A forearm table on a walking trainer must not rock about its front rail. This part hangs from the table's frame and sits on a rest fixed to the side frame; there is one on each side, so 200 a year.

Take the middle of the rest's section as the datum. The rest is a plate on edge, 4.76 mm thick fore and aft and 25 mm high, running sideways. The table frame's tube, 32 mm in diameter, runs fore and aft above it. Its underside is 20 mm above the datum, and it rises 2° toward the rear.

When the frame is widened, the rest slides 70 mm sideways through the part, by hand. A lean on the table's rear corner presses down with 670 N. A lean on the far front corner lifts with 350 N. Both frames are steel weldments, painted after welding.

The part has to hold the rest from above and below yet let it slide, so I make it a flat plate with a closed window. It is laser-cut from 4.76 mm S355 and welded to the table tube. Its top edge is cut at the tube's 2° slope.

The window is 6.26 × 26.5 mm. Its top edge is drawn on the rest with no gap, so the table's load passes straight down. The 1.5 mm of play is all underneath, and there is 0.75 mm on each side for sliding and weld error.

The play in height keeps the rest from jamming. The table can turn on its rail until it lies on the rests, but ±0.5 mm of weld error on each side makes up to 1 mm between the two, and four painted faces at 0.08 mm take another 0.3 mm: 1.3 mm in all. With only 0.5 mm of play the rest could jam; 1.5 mm leaves 0.2 mm to slide in. The plate's lower edge is 20.5 mm below the datum, which leaves a strip of 6.5 mm under the window. One side may then stand up to 1 mm off its rest until it is leaned on.

The pressing load bears on 4.76 × 4.76 mm: 670 / 22.7 = 30 MPa. About 7 mm of metal is left round the window. The strip below it only has to stop the 350 N lift. The lower corners are rounded at 6 mm.

CAD program (CadQuery, mm):

```python
"""Table lug."""

import math
import cadquery as cq

PLATE_5 = 4.76
TABLE_TUBE = dict(type="tube", d=32, wall=1.2)
POST_Y = 190
TABLE_Y, TABLE_Z, TABLE_TILT = -395, 1121, 2
REST_Z = 1092
REST_H = 25
REST_PLAY = (1.5, 1.5)  # across and upright; weld error and paint take 1.3 of the upright play
LUG_RIM = 7


half, tilt = PLATE_5 / 2 + LUG_RIM + 1, math.radians(TABLE_TILT)
under = lambda x: TABLE_Z - REST_Z + (x - POST_Y - TABLE_Y) * math.tan(tilt) - TABLE_TUBE["d"] / 2 / math.cos(tilt)

window = (
    cq.Workplane("XY")
    .box(PLATE_5 + REST_PLAY[0], REST_H + REST_PLAY[1], PLATE_5)
    .edges("|Z")
    .fillet(0.6)
    .translate((0, -REST_PLAY[1] / 2, 0))
)

# welded under the table tube; x runs rearward and y is up
lug = (
    cq.Workplane("XY")
    .polyline([
        (-half, under(-half)),
        (-half, -REST_H / 2 - LUG_RIM - 1),
        (half, -REST_H / 2 - LUG_RIM - 1),
        (half, under(half)),
    ])
    .close()
    .extrude(PLATE_5 / 2, both=True)
    .edges("|Z")
    .edges("<Y")
    .fillet(6)
    .cut(window)
)

result = lug
```
